Rain runs through the gap between a fixed deck sheet and a hinged battery lid, and must be caught before it reaches the electrics below. All sizes are from the lid's hinge line. The deck sheet lies 25 mm below it, with an edge turned down 20 mm inboard that ends 40 mm below. The shut lid's lip hangs 13 to 16 mm inboard, down to 20 mm below, and sweeps a 26 mm radius as it opens. Bulkheads 1,040 mm apart close the bay; each has a drain opening from 26 to 2 mm inboard, with its sill 45 mm below the line. A 100 mm wide plate with the battery plug hangs from the gutter, with its back 42 mm outboard and its top 20 mm below. Stay within 60 mm below the line. Eighty are needed a year.

The water falls 16 to 20 mm inboard of the hinge, so I need an open channel under that strip that also clears the swinging lip. One 3 mm S235 sheet, folded twice, does it at full bay length, and its ends are welded to the bulkheads.

The channel is 71 mm wide outside. Its floor lies level with the drain sills, 45 mm below the hinge, so the lip passes 19 mm above it. The inner wall stops 26 mm below the hinge line, 1 mm under the deck sheet, whose turned-down edge hangs inside the channel. The outer wall, on the battery plug's side, rises 11 mm higher, and its flat face takes the plug's plate.

The channel has no fall. Water leaves at both ends by its own depth, and a little stays behind, so the paint has to be sound in the corners.

CAD program (build123d, mm):

```python
"""Gutter, along x, with y outboard and z up. The lid's hinge line lies at y = 439, z = 910."""

import math
from build123d import *

BAY = 520
LID_T = 3
LID_BEND = 3
GUTTER = (410, 481, 862, 884, 895)  # inner and outer face, underside, and the top of each wall; it drains through the bulkheads


def bent_section(middle, t, radius):
    """The section of a sheet bent along the corners of its middle line."""
    with BuildSketch() as section:
        with BuildLine():
            FilletPolyline(*middle, radius=radius + t / 2)
            offset(amount=t / 2, kind=Kind.INTERSECTION)
        make_face()
        for end, before in ((middle[0], middle[1]), (middle[-1], middle[-2])):
            with Locations(Location(end, math.degrees(math.atan2(end[1] - before[1], end[0] - before[0])))):
                Rectangle(t, 1.2 * t, align=(Align.MIN, Align.CENTER), mode=Mode.SUBTRACT)
    return section.sketch


GUTTER_MIDDLE = [(GUTTER[k] + (0.5 - k) * LID_T, z) for k, z in ((0, GUTTER[3]), (0, GUTTER[2] + LID_T / 2), (1, GUTTER[2] + LID_T / 2), (1, GUTTER[4]))]

with BuildPart() as gutter:
    extrude(Plane.YZ * bent_section(GUTTER_MIDDLE, LID_T, LID_BEND), amount=BAY, both=True)

result = gutter.part
```
